- Traps the probe's guide insert under the foot of a liquid handler's vertical arm, strips pierced vials off the rising probe, and seats an optional fraction valve.
- Datum: the probe's axis, at the upper foot's flat underside.
- Upper foot, 5 mm thick: a toe from 15 left to 15 right, ending 11.5 in front. Right of it the front edge lies 5.5 behind the axis, with an inner corner radius of 3.5. M3 threads at 11 left, 7.5 behind; 10 right, 6.5 in front; 16 and 31 right, 10 behind.
- Insert, PTFE: flange 16 mm, 2 thick, against the upper foot; below it a 12 mm spigot, 2 long.
- Valve: seat 3 above the datum; two 5.5 mm holes at 21 and 39 right, 3.5 in front; two 3 mm holes at 30 right, 0.5 and 7.5 in front.
- Vials push up with 44 N round the probe.
- Solvent drips, ethanol wiping.
- 400 a year.

A PTFE insert can't be screwed down well, so this plate traps it by its flange, without squeezing it. A 16.2 mm seat, 2 deep, takes the flange, and a 12.1 mm hole lets the spigot through. With a 2 mm ledge under the flange the plate comes to 4 mm, and the insert ends flush with its underside.

A stripped vial presses the plate flat against the upper foot. The 44 N therefore goes straight into that foot, and the four M3 screws don't carry it. They are countersunk, so vial caps meet a flat face.

The plate measures 61 x 26 mm. Its right end runs past the upper foot to carry the valve, and is 7 mm thick there to bring the seat to its height. This raised part clears the toe's side by 0.5 mm, and the rounded inner corner by 0.15.

I mill it from 6061: step, seat and outline from above, then the face and countersinks from below. It is anodised.

The part in OpenSCAD (millimetres):

```openscad
// Guide foot. X points right, Y to the rear and Z up.
// The brief's datum lies at [0, PROBE_Y, -Z_FOOT_T], which is [0, -14.5, -5].

$fn = 96;
eps = 0.01;

CLEARANCE = 3.4;
SCREW_M = 3;
Z_LEFT = -15;
PROBE_Y = -14.5;
Z_FOOT_T = 5;
TOE = [15, -26];
LIP = -9;
GUIDE_T = 4;
GUIDE_STEP = 3;
GUIDE_END = 46;
INSERT_FLANGE = 16;
INSERT_SPIGOT = 12;
INSERT_SEAT = 2;
GUIDE_SCREWS = [[-11, -7], [10, -21], [16, -4.5], [31, -4.5]];

top = GUIDE_STEP - Z_FOOT_T;
under = -Z_FOOT_T - GUIDE_T;

module outline() {
    hull() {
        translate([Z_LEFT + 2, -2]) circle(2);
        translate([Z_LEFT + 11, TOE[1] + 11]) circle(11);
        translate([GUIDE_END - 12, TOE[1] + 12]) circle(12);
        translate([GUIDE_END - 10, -10]) circle(10);
    }
}

module block(x, y, z) {
    translate([x[0], y[0], z[0]])
        cube([x[1] - x[0], y[1] - y[0], z[1] - z[0]]);
}

// Holes through the whole foot
module drill(points, d) {
    for (p = points)
        translate([p[0], p[1], under - eps])
            cylinder(d = d, h = top - under + 2 * eps);
}

// Countersinks for heads that sit flush with the underside
module countersink(points, m) {
    r = 1.12 * m;
    for (p = points)
        translate([p[0], p[1], under - eps])
            cylinder(r1 = r + eps, r2 = 0, h = r + eps);
}

difference() {
    translate([0, 0, under])
        linear_extrude(GUIDE_T + GUIDE_STEP) outline();

    block([Z_LEFT - 1, TOE[0] + 0.5], [TOE[1] - 1, 1], [-Z_FOOT_T, top + 1]);
    block([Z_LEFT - 1, GUIDE_END + 1], [LIP - 2, 1], [-Z_FOOT_T, top + 1]);

    translate([0, PROBE_Y, -Z_FOOT_T - INSERT_SEAT])
        cylinder(d = INSERT_FLANGE + 0.2, h = INSERT_SEAT + eps);
    drill([[0, PROBE_Y]], INSERT_SPIGOT + 0.1);

    drill([for (x = [21, 39]) [x, -18]], 5.5);  // seats of the optional fraction valve
    drill([for (y = [-22, -15]) [30, y]], 3);

    drill(GUIDE_SCREWS, CLEARANCE);
    countersink(GUIDE_SCREWS, SCREW_M);
}
```
